This is the slow wheel of a belt stage, straight after the motor of a prosthetic joint. Two go in each leg, 10 a year.

The belt has four PH ribs at 1.6 mm pitch with 40° flanks, and its cords run 0.8 mm outside the pulleys' rims. The motor's pulley measures 11.4 mm, and the ratio wanted is 6.08:1.

The shaft is 9.97 mm in diameter, with a flat 4.2 mm from its axis. It has a shoulder at one end of the seat, which is the datum. The belt's middle must lie 9.8 mm from it, and a bearing begins at 17 mm.

The pulley turns at up to 2,700 rpm and transmits 3.7 N m at peak. It starts and stops with every step, so low inertia helps. It must come off the shaft again for service.

At its cords the motor pulley measures 13.0 mm; times 6.08 that is 79 mm, so the rim here is 77.4 mm. The belt pulls only 3.7 / 0.0395 = 94 N, so 7075 aluminium is strong enough and keeps the inertia low.

Rim, grooves and bore are turned in one chucking, so they run true to each other. The rim is 8.2 mm wide for a 6.4 mm belt and 2.7 mm thick, which leaves 1.5 mm under the 1.2 mm grooves.

A 2 mm web is milled into five spokes, each 5 mm wide. At peak each takes about 21 N over 22 mm, roughly 55 MPa.

The hub is 20 mm across and reaches past the rim to the shaft's shoulder, which sets the belt's line. That extension has room for an M4 set screw, 3 mm from the shoulder and clear of the belt. It bears on the flat, so it carries the torque and releases with a key.

The model, in FreeCAD:

```python
"""Large pulley. Its axis is z; the shaft's shoulder lies at z = -25, and the belt and the bearing lie below it."""

import math
import FreeCAD as App
import Part
from FreeCAD import Vector

SMALL_LEAD_IN = 0.3
BELT_Z = -34.8
RIB_PITCH, RIB_COUNT, GROOVE_DEPTH, GROOVE_TIP, GROOVE_ANGLE = 1.6, 4, 1.2, 0.4, 40  # ISO 9982 section PH
LARGE_PULLEY, PULLEY_WIDTH = 77.4, 8.2
PULLEY_SEAT = 10
PULLEY_SCREW_Z = -28


def slab(face, z0, z1):
    """The face extruded from level z0 to level z1."""
    return face.translated(Vector(0, 0, z0)).extrude(Vector(0, 0, z1 - z0))


def turned(profile):
    """A profile of (radius, z) revolved about the z axis."""
    points = [Vector(x, 0, z) for x, z in profile]
    face = Part.Face(Part.makePolygon(points + points[:1]))
    return face.revolve(Vector(0, 0, 0), Vector(0, 0, 1), 360)


def seat(d, mouth, floor, lead):
    """A bore with a lead-in at its mouth."""
    inward = math.copysign(lead, floor - mouth)
    return turned([(0, mouth), (d / 2 + lead, mouth), (d / 2, mouth + inward), (d / 2, floor), (0, floor)])


def windows(inner, outer, spokes, width, radius):
    """The openings between the spokes of a wheel."""
    middle = math.pi / spokes

    def corner(arc_radius, centre_radius):
        """Start, middle and end of a corner's rounding, from the spoke to the arc."""
        y = width / 2 + radius
        x = math.sqrt(centre_radius ** 2 - y ** 2)
        centre = Vector(x, y, 0)
        on_spoke = Vector(x, width / 2, 0)
        on_arc = centre * (arc_radius / centre_radius)
        way = (on_spoke - centre) + (on_arc - centre)
        return [on_spoke, centre + way * (radius / way.Length), on_arc]

    def opposite(p):
        """The point mirrored in the middle line of the opening."""
        c, s = math.cos(2 * middle), math.sin(2 * middle)
        return Vector(p.x * c + p.y * s, p.x * s - p.y * c, 0)

    a = corner(inner, inner + radius)
    b = corner(outer, outer - radius)
    c = [opposite(p) for p in b]
    d = [opposite(p) for p in a]
    way = Vector(math.cos(middle), math.sin(middle), 0)
    curves = [
        Part.Arc(a[2], a[1], a[0]),
        Part.LineSegment(a[0], b[0]),
        Part.Arc(b[0], b[1], b[2]),
        Part.Arc(b[2], way * outer, c[2]),
        Part.Arc(c[2], c[1], c[0]),
        Part.LineSegment(c[0], d[0]),
        Part.Arc(d[0], d[1], d[2]),
        Part.Arc(d[2], way * inner, a[2]),
    ]
    window = Part.Face(Part.Wire([curve.toShape() for curve in curves]))
    return [window.rotated(Vector(0, 0, 0), Vector(0, 0, 1), k * 360 / spokes) for k in range(spokes)]


WINDOW_CORNER = 3.3
PULLEY_Z = (BELT_Z - PULLEY_WIDTH / 2, BELT_Z + PULLEY_WIDTH / 2)
PULLEY_HUB, PULLEY_HUB_Z, PULLEY_RIM, PULLEY_WEB = 20, -25, 36, 2
GROOVES = [BELT_Z + (k - (RIB_COUNT - 1) / 2) * RIB_PITCH for k in range(RIB_COUNT)]


def grooved(r):
    tip = GROOVE_TIP / 2
    half = tip + GROOVE_DEPTH * math.tan(math.radians(GROOVE_ANGLE / 2))
    return [p for z in GROOVES for p in ((r, z - half), (r - GROOVE_DEPTH, z - tip), (r - GROOVE_DEPTH, z + tip), (r, z + half))]


r, hub = LARGE_PULLEY / 2, PULLEY_HUB / 2
pulley = turned([
    (0, PULLEY_Z[0]), (r, PULLEY_Z[0]), *grooved(r), (r, PULLEY_Z[1]), (PULLEY_RIM, PULLEY_Z[1]),
    (PULLEY_RIM, PULLEY_Z[0] + PULLEY_WEB), (hub, PULLEY_Z[0] + PULLEY_WEB), (hub, PULLEY_HUB_Z), (0, PULLEY_HUB_Z),
])
for window in windows(hub + 3, PULLEY_RIM - 1, 5, 5, WINDOW_CORNER):
    pulley = pulley.cut(slab(window, *PULLEY_Z))
pulley = pulley.cut(seat(PULLEY_SEAT, PULLEY_HUB_Z, PULLEY_Z[0], SMALL_LEAD_IN))
pulley = pulley.cut(Part.makeCylinder(4 / 2, hub + 1, Vector(0, 0, PULLEY_SCREW_Z), Vector(1, 0, 0)))

result = pulley
Part.show(result)
```
